Cross beam of a gantry, standing on edge, with a screw-driven carriage inside. Origin: drive end, middle of the back; x along, y up, z to the front.

- Length 1,460 mm.
- Rails at y = ±60, base at z = 19; dovetail foot 23 wide, 4 high.
- Ball screw at z = 47; its nut's flange reaches down to z = 16.
- Carriage: within y = ±91.5 up to z = 68, ±78 above. Ribs leave the front at y = ±60, 22 wide, over 27 mm sealing strips. A separate plate closes the middle.
- Brackets cover x below 260 and above 1,209. Their 6 mm dowels: x = 105 and 1,364, y = 28.5. Clamp hooks, 7.5 thick, enter both flanks at z = 8–15.5.
- End blocks: M8 at (±80, 11), (±87.5, 78); drive end also 4 mm dowels at (±28.5, 6.5).
- Grease nipples: z = 61, x = 654 and 806 with the carriage's middle at x = 730, both flanks.
- Carriage screws at y = −77.5 are tightened from the front, with the carriage's middle at x = 818; they then lie at x = 724.5, 759.5, 876.5 and 911.5.
- 1.1 kN at mid-span may bend it 0.1 mm.
- 200 a year.

A long, constant trough with slots and screw ports is a natural extrusion. I use 6063-T6, 200 × 88 mm, and mill only the rail seats and ends.

Standing on edge puts the 5 mm flanks where they resist the load. They alone give I = 6.2 × 10⁶ mm⁴, so 1.1 kN over the free 949 mm bends the beam 0.045 mm.

The rails lie in seats 4 mm deep, held by beads rolled over their feet. Between them the floor drops to z = 13 and clears the nut's flange by 3 mm. Chambers in the floor save mass, while solid webs at y = ±28.5 take the dowels.

At the front, lips 3 mm thick cover the outer edges of the sealing strips. Each flank has an 8 mm slot for the clamp hooks. Grease windows of 12 mm pierce the flanks, and 8 mm holes in the front let a key reach screws of the lower runner blocks.

CAD program (CadQuery, mm):

```python
"""Y frame."""

import cadquery as cq

TAP_DRILL = {3: 2.5, 4: 3.3, 5: 4.2, 6: 5, 8: 6.8, 10: 8.5}
Y_PLACE = 784
Y_START = -34  # drive end of the Y frame
LIP, SENSOR_GROOVE = 3, (3, 3, 4)  # the groove: width, depth, and below the face
GREASE_WINDOW = 12

length, width, depth = 1460, 200, 88
wall, floor, trough = 5, 23, (30, 13)
rail_width, rail_foot, rail_neck, rail_bolts = 23, 4, 20, 35
rail_y, slot, access = 60, 24, 8
side_slot, side_slot_z = (8, 3, 13, 10), 12
port_spots, port, port_boss = ((80, 11), (87.5, 78)), 8, 8
dowel = (28.5, 6.5)
voids = [[(-24, 3.5), (24, 3.5), (24, 9.5), (-24, 9.5)], [(33, 3.5), (72, 3.5), (72, 15), (41, 15), (33, 9)]]
mark = -39
blocks, grease = 76, 61
seal_overlap, seal_play, seal_wall = 1.5, 0.5, 5
bracket_length, bracket_starts = 310, (-84, 1175)
place = Y_PLACE - Y_START  # the carriage's middle, from the drive end


def pair(a, b):
    return [(-a, b), (a, b)]


def four(a, b, centre=(0, 0)):
    return [(centre[0] + i * a, centre[1] + j * b) for j in (-1, 1) for i in (-1, 1)]


def flipped(points):
    return [(-a, b) for a, b in reversed(points)]


def symmetric(half):
    return half + flipped(half)


def t_slot(slot, face, middle, inward=-1):
    """Corners of a T-slot in an upright face, from below."""
    opening, lip, chamber, deep = slot
    side = [(0, opening), (lip, opening), (lip, chamber), (deep, chamber)]
    return [(face + inward * d, middle - w / 2) for d, w in side] + [(face + inward * d, middle + w / 2) for d, w in reversed(side)]


def rounded(points, radius):
    return cq.Sketch().polygon([*points, points[0]]).vertices().fillet(radius)


def frame_outline():
    side, edge = width / 2, rail_y + slot / 2
    boss_y, boss_z = (v - port_boss for v in port_spots[1])
    opening, deep, below = SENSOR_GROOVE
    groove = [(side, depth - below - opening), (side - deep, depth - below - opening), (side - deep, depth - below), (side, depth - below)]
    # The bead is rolled down over the rail's foot
    rail = [(rail_y + y, floor + z) for y, z in symmetric([(rail_neck / 2, 0), (rail_width / 2, -rail_foot)])]
    # Between the walls that guide a sealing strip
    seal_way = slot + 2 * seal_overlap + 2 * seal_play
    guide = rail_y + seal_way / 2
    rebate = [(edge, depth - LIP), (guide, depth - LIP), (guide, depth - seal_wall), (boss_y, depth - seal_wall)]
    half = [(side, 0), *t_slot(side_slot, side, side_slot_z), *groove, (side, depth), (edge, depth), *rebate,
            (boss_y, boss_z), (side - wall, boss_z), (side - wall, floor), *rail,
            (trough[0] + floor - trough[1], floor), trough]
    notch = [(mark - 1.5, 0), (mark, 1), (mark + 1.5, 0)]  # marks the side of the free runner blocks
    return symmetric(half) + notch


ports = [spot for y, z in port_spots for spot in pair(y, z)]

# The extruded profile, with its chambers and screw ports
frame = cq.Workplane("YZ").placeSketch(rounded(frame_outline(), 0.5)).extrude(length)
for void in voids + [flipped(void) for void in voids if void[0][0] > 0]:
    frame = frame.cut(cq.Workplane("YZ").placeSketch(rounded(void, 1.2)).extrude(length))
frame = frame.cut(cq.Workplane("YZ").pushPoints(ports).circle(TAP_DRILL[port] / 2).extrude(length))

# Threads in the ports, at both ends
for level, thread_depth in ((0, 20), (length, -20)):
    frame = frame.cut(cq.Workplane("YZ", origin=(level, 0, 0)).pushPoints(ports).circle(port / 2).extrude(thread_depth))

# End dowels
frame = frame.cut(cq.Workplane("YZ").pushPoints(pair(*dowel)).circle(4 / 2).extrude(7))

# Grease windows, through both side walls
windows = [(length / 2 + x, grease) for x in (-blocks, blocks)]
frame = frame.cut(cq.Workplane("XZ").pushPoints(windows).circle(GREASE_WINDOW / 2).extrude(width / 2, both=True))

# The access holes lie over the outer screws of the free (-y) runner blocks when the carriage's middle stands at place
block_screws = [spot for centre in four(blocks, rail_y) for spot in four(rail_bolts / 2, rail_bolts / 2, centre)]
access_spots = [(place + x, y) for x, y in block_screws if y < -rail_y]
frame = frame.cut(
    cq.Workplane("XY", origin=(0, 0, depth))
    .pushPoints(access_spots)
    .circle(access / 2)
    .extrude(-(depth - port_spots[1][1] + port_boss))
)

# Bracket dowels
bracket_dowels = [(start + bracket_length / 2 - Y_START, dowel[0]) for start in bracket_starts]
frame = frame.cut(cq.Workplane("XY").pushPoints(bracket_dowels).circle(6 / 2).extrude(9))

result = frame
```
